In a servo's gear train this pinion turns on a fixed, hardened 2 mm pin (m6) at up to 4,700 rpm, joined to a brass wheel 1 mm thick whose underside stays 0.1 mm above the thrust face the pinion runs on. It drives a 48-tooth brass wheel of module 0.3 at 4:1 on 9 mm centres, with 0.037 N m at stall; measured from the thrust face, that wheel lies between 1.55 and 3.15 mm, and the next gear on the pin begins at 3.55 mm. The bearing surface is greased, the brass wheel must neither slip nor work loose, and the yearly quantity is 50,000.

A ratio of 4:1 against 48 teeth asks for 12, shifted outward by 0.4 module to avoid undercut. The same teeth continue below a shoulder, turned down to 3.7 mm, as a stub 1.1 mm long that keys into the wheel. That needs no separate key and leaves 0.1 mm of steel below the wheel as the thrust face.

The working face is 2.4 mm long, so the 1.6 mm wheel stays fully engaged as the gears float. The whole pinion is 3.5 mm long.

It runs on a hardened pin, so it is 16MnCr5, turned, hobbed and case-hardened. The wall at the tooth roots is only 0.53 mm, and pressing the wheel on closes the bore a little. The bore is therefore reamed to 2.03 mm before hardening, which keeps running play on the pin.

The part in CadQuery (millimetres):

```python
"""First pinion."""

from math import acos, cos, pi, radians, sin, tan
import cadquery as cq

PRESSURE_ANGLE = 20


class Teeth:
    def __init__(self, module, count, shift, thinning=0.05):  # thinning in modules
        self.module = module
        self.count = count
        self.shift = shift
        self.thinning = thinning

    @property
    def pitch_d(self):
        return self.module * self.count

    @property
    def tip_d(self):
        return self.pitch_d + 2 * self.module * (1 + self.shift)

    @property
    def root_d(self):
        return self.tip_d - 4.5 * self.module

    @property
    def backlash(self):
        return self.thinning * self.module


SHIFT = 0.4
PINION_1 = Teeth(0.3, 12, SHIFT)
THRUST_TOP = 15.7
WHEEL_1_Z, WHEEL_1_T, PINION_1_TOP = 15.8, 1, 19.2
STUB_1_D = 3.7
EDGE_BREAK = 0.1
THIN_GEAR_BORE = 2.03  # the pinion is thin, and its bore closes as the brass wheel is pressed on


def tooth_half_angle(teeth, radius):
    """Half the angle, in radians, that an involute tooth spans at a radius."""
    pressure = radians(PRESSURE_ANGLE)
    here = acos(min(teeth.pitch_d / 2 * cos(pressure) / radius, 1))
    thickness = teeth.module * (pi / 2 + 2 * teeth.shift * tan(pressure)) - teeth.backlash
    return thickness / teeth.pitch_d + tan(pressure) - pressure - tan(here) + here


def gear_outline(teeth):
    """Involute teeth, the first on +x."""
    root, tip = teeth.root_d / 2, teeth.tip_d / 2
    foot = teeth.pitch_d / 2 * cos(radians(PRESSURE_ANGLE))
    radii = [root] + [foot + (tip - foot) * k / 3 for k in range(4)]
    step = 2 * pi / teeth.count

    def polar(r, angle):
        return (r * cos(angle), r * sin(angle))

    def flank(middle, side):
        return [polar(r, middle + side * tooth_half_angle(teeth, r)) for r in radii]

    outline = cq.Workplane("XY").moveTo(*flank(0, -1)[0])
    for k in range(teeth.count):
        rising, falling, following = flank(k * step, -1), flank(k * step, 1), flank((k + 1) * step, -1)
        outline = (
            outline.lineTo(*rising[1])
            .spline(rising[2:], includeCurrent=True)
            .threePointArc(polar(tip, k * step), falling[-1])
            .spline(falling[-2:0:-1], includeCurrent=True)
            .lineTo(*falling[0])
            .threePointArc(polar(root, (k + 0.5) * step), following[0])
        )
    return outline.close()


def pinion(teeth, bore, face, stub_d, below):
    """A pinion whose teeth go on, turned down, as a stub below its face"""
    turned_off = (
        cq.Workplane("XZ")
        .polyline([
            (stub_d / 2 - 2 * EDGE_BREAK, 0),
            (teeth.tip_d, 0),
            (teeth.tip_d, below),
            (stub_d / 2, below),
            (stub_d / 2, 2 * EDGE_BREAK),
        ])
        .close()
        .revolve(360, (0, 0, 0), (0, 1, 0))
    )
    return (
        gear_outline(teeth)
        .extrude(below + face)
        .cut(turned_off)
        .faces(">Z").workplane(origin=(0, 0, 0))
        .cskHole(bore, bore + 2 * EDGE_BREAK, 90)
        .faces("<Z").workplane(origin=(0, 0, 0))
        .cskHole(bore, bore + 2 * EDGE_BREAK, 90)
    )


shoulder = WHEEL_1_Z + WHEEL_1_T

result = pinion(PINION_1, THIN_GEAR_BORE, PINION_1_TOP - shoulder, STUB_1_D, below=shoulder - THRUST_TOP)
```
